Inside the right tail panel of an unmanned aircraft, a servo hangs on a removable cover in the lower skin. The part wanted holds that cover and ties skins and spar together round the opening.

Datum: hinge line, at the control horn.
- Panel: 175 mm chord, nose 131 mm ahead, symmetrical, 11% thick, with 0.3 mm skins.
- Spar: 10 mm tube, 103 mm ahead, on the chord plane. A web closes the panel 8.5 mm ahead.
- Cover: 58 x 46 x 1 mm, centred 16 mm outboard and 71 mm ahead, flush with the skin, on four 2.2 mm tapping screws at 50 x 34 mm.
- The servo with its lugs is 41 mm wide and reaches 35 mm outboard. Its plug lies beyond, to 41 mm.
- The lead comes in along the span and needs room for a spare loop.
- The servo pushes with up to 42 N.
- 60 a year.

Cover seat, screw posts, ribs and spar hole all have to line up, so I make them one piece. Sintered nylon allows that in a space under 20 mm deep.

Two walls, 2.5 mm thick, stand 16 mm inboard and 48 mm outboard of the horn, just clear of the cover on both sides. Each follows the inside of the skins with a 0.1 mm bond line and has a 10.2 mm hole for the spar. The servo's push therefore goes into spar and both skins, and not into the edge of the opening alone. A window in each wall, behind the spar, lets the lead through.

Between the walls lies a frame 2 mm thick, with a recess that sets the cover flush and 0.2 mm free all round. Its opening follows the servo, with a narrower bay for the plug. Four posts of 5.6 mm with 1.7 mm holes give the tapping screws more depth than the frame alone.

The model, in FreeCAD:

```python
"""Tail servo rib right."""

import math
import FreeCAD as App
import Part
from FreeCAD import Vector

GLUE = 0.1  # bond line
WEB_T = 1
SKIN = 0.3
TAIL_CORE = 1.2
EDGE = 1.1  # thickness of the section at its trailing edge
RIB_END = 0.93
RIB_RIM = 4
WALL = 2.5
FLAP_CHORD = 44
WEB_GAP = 7.5
SERVO = (31.1, 28.5, 13)  # along the shaft, long, thin
SERVO_FACE = 4
SERVO_LUG = (6.5, 6, 10.5)
SERVO_PLUG_X = 39
BAY_FLOOR = 2
BAY_Y, BAY_X = -71, (-16, 48)  # the servo's bay, from the horn
COVER, COVER_SCREWS = (58, 46, 1), (50, 34)
TAIL_CHORD, TAIL_FOIL = 175, (0.11, 0, EDGE, TAIL_CORE, SKIN)
TAIL_HALF = 186
TAIL_SPAR_D = 10
TAIL_SPAR_Y = -103
SIDES = (1, -1)
TAIL_PLAN = [(x, FLAP_CHORD - TAIL_CHORD, FLAP_CHORD) for x in (-TAIL_HALF, TAIL_HALF)]


def slab(x, y, z):
    """The box between three pairs of limits."""
    return Part.makeBox(*(abs(b - a) for a, b in (x, y, z)), Vector(min(x), min(y), min(z)))


def chord_at(plan, x):
    """Leading and trailing edge at a station."""
    (x0, *first), (x1, *last) = plan
    return [a + (b - a) * (x - x0) / (x1 - x0) for a, b in zip(first, last)]


def foil_point(nose, tail, foil, s, inset=0):
    """y and z on a NACA four-digit section; s runs from 1 at the upper trailing edge through 0 at the nose to -1."""
    thick, camber, edge = foil[:3]

    def outside(s):
        u, chord = s * s, tail - nose
        half = 5 * thick * chord * (0.2969 * abs(s) - 0.126 * u - 0.3516 * u**2 + 0.2843 * u**3 - 0.1036 * u**4) + edge / 2 * u
        return Vector(nose + u * chord, math.copysign(half, s) + 4 * camber * chord * u * (1 - u), 0)

    along = outside(s + 1e-5) - outside(s - 1e-5)
    along.normalize()
    inner = outside(s) + Vector(along.y, -along.x, 0) * inset
    return inner.x, inner.y


def foil_section(x, nose, tail, foil, inset=0, upto=1.0):
    """The upper and the lower surface at x, from the nose as far aft as that share of the chord, closed at the back."""
    steps = [math.sqrt(upto) * k / 12 for k in range(12, -13, -1)]
    points = [Vector(x, *foil_point(nose, tail, foil, s, inset)) for s in steps]
    curve = Part.BSplineCurve()
    curve.interpolate(Points=points, Parameters=[float(k) for k in range(25)])
    upper, lower = curve.toShape(0, 12), curve.toShape(12, 24)
    return Part.Wire([upper, lower, Part.LineSegment(points[-1], points[0]).toShape()])


def foil_body(plan, foil, x0, x1, inset=0, upto=1.0):
    return Part.makeLoft([foil_section(x, *chord_at(plan, x), foil, inset, upto) for x in (x0, x1)], True, True)


def surface_z(plan, foil, x, y, side):
    """Height of the upper (1) or lower (-1) surface."""
    nose, tail = chord_at(plan, x)
    return foil_point(nose, tail, foil, side * math.sqrt((y - nose) / (tail - nose)))[1]


def surface_place(plan, foil, x, y, reach):
    """The plane that meets the lower surface at reach before and behind y."""
    fore, aft = (surface_z(plan, foil, x, y + way * reach, -1) for way in (-1, 1))
    tilt = math.degrees(math.atan2(aft - fore, 2 * reach))
    return App.Placement(Vector(0, y, (fore + aft) / 2), App.Rotation(Vector(1, 0, 0), tilt))


def rib_windows(plan, foil, xs, limits, inset):
    """Those of the wanted windows that the section is deep enough for, in a rib whose edge lies so far under the surface; as solids through the wall."""
    x = xs[1]
    nose, tail = chord_at(plan, x)
    rim = inset + RIB_RIM
    deep = [y for y in range(round(nose) + 3 * RIB_RIM, round(tail) - 12) if surface_z(plan, foil, x, y, 1) - surface_z(plan, foil, x, y, -1) > 2 * rim + 5]
    windows = []
    for a, b in limits:
        span = (max(a, deep[0]), min(b, deep[-1]))
        if span[1] - span[0] <= 12:
            continue
        low, high = [[surface_z(plan, foil, x, y, side) - side * rim for y in span] for side in (-1, 1)]
        corners = list(zip(span, low)) + list(zip(span, high))[::-1]
        points = [Vector(xs[0], y, z) for y, z in corners]
        window = Part.Face(Part.makePolygon(points + points[:1])).extrude(Vector(xs[1] - xs[0], 0, 0))
        across = [e for e in window.Edges if e.BoundBox.YLength < 0.01 and e.BoundBox.ZLength < 0.01]
        windows.append(window.makeFillet(min(4, 0.4 * min(b - a for a, b in zip(low, high))), across))
    return windows


def grid(size):
    return [(i * size[0] / 2, j * size[1] / 2) for i in SIDES for j in SIDES]


COVER_X = sum(BAY_X) / 2
TAIL_BAY = surface_place(TAIL_PLAN, TAIL_FOIL, 0, BAY_Y, COVER[1] / 2)
TAIL_WINDOWS = [(-91, -40)]


def printed_rib(plan, foil, xs, limits):
    """A wall across the whole section, with its windows; the piece that takes it trims it to the skin."""
    wall = slab(xs, (-200, 200), (-30, 35))
    for window in rib_windows(plan, foil, xs, limits, foil[-1] + 0.4):
        wall = wall.cut(window)
    return wall


def servo_rib(plan, foil, horn_x, hinge_y, bay, spar, windows):
    """Two walls on the spar, and between them the frame that takes the cover with its servo; the lead's spare length lies in the panel, beyond the outboard wall."""
    x0, x1 = (horn_x + x for x in BAY_X)
    reach = SERVO[1] / 2 + SERVO_LUG[1] + 0.6
    screws = [Vector(COVER_X + x, y, 0) for x, y in grid(COVER_SCREWS)]

    frame = slab(BAY_X, (-COVER[1] / 2 - 3, COVER[1] / 2 + 3), (-3, COVER[2] + BAY_FLOOR))
    frame = frame.multiFuse([Part.makeCylinder(2.8, 8, p) for p in screws])
    part = printed_rib(plan, foil, (x0, x0 + WALL), windows)
    part = part.multiFuse([
        printed_rib(plan, foil, (x1 - WALL, x1), windows),
        frame.transformed(bay.toMatrix()),
    ]).removeSplitter()
    part = part.common(foil_body(plan, foil, x0, x1, SKIN + GLUE, RIB_END))
    part = part.cut(slab((x0, x1), (hinge_y - WEB_GAP - WEB_T, 300), (-40, 40)))

    length, width = COVER[0] + 0.4, COVER[1] + 0.4
    openings = [
        Part.makeBox(length, width, 6, Vector(COVER_X - length / 2, -width / 2, COVER[2] - 6)),
        slab((-3, SERVO_FACE + SERVO[0] + 1), (-reach, reach), (0, 8)),
        slab((0, SERVO_PLUG_X + 3), (-13, 13), (0, 8)),  # plug
    ]
    openings += [Part.makeCylinder(0.85, 8, p) for p in screws]
    for opening in openings:
        part = part.cut(opening.transformed(bay.toMatrix()))
    part = part.cut(Part.makeCylinder(spar[2] / 2 + GLUE, x1 - x0, Vector(x0, *spar[:2]), Vector(1, 0, 0)))
    return part.removeSplitter()


def make_tail_servo_rib_left():
    return servo_rib(TAIL_PLAN, TAIL_FOIL, 0, 0, TAIL_BAY, (TAIL_SPAR_Y, 0, TAIL_SPAR_D), TAIL_WINDOWS)


shape = make_tail_servo_rib_left()

result = shape.mirror(Vector(0, 0, 0), Vector(1, 0, 0))
Part.show(result)
```
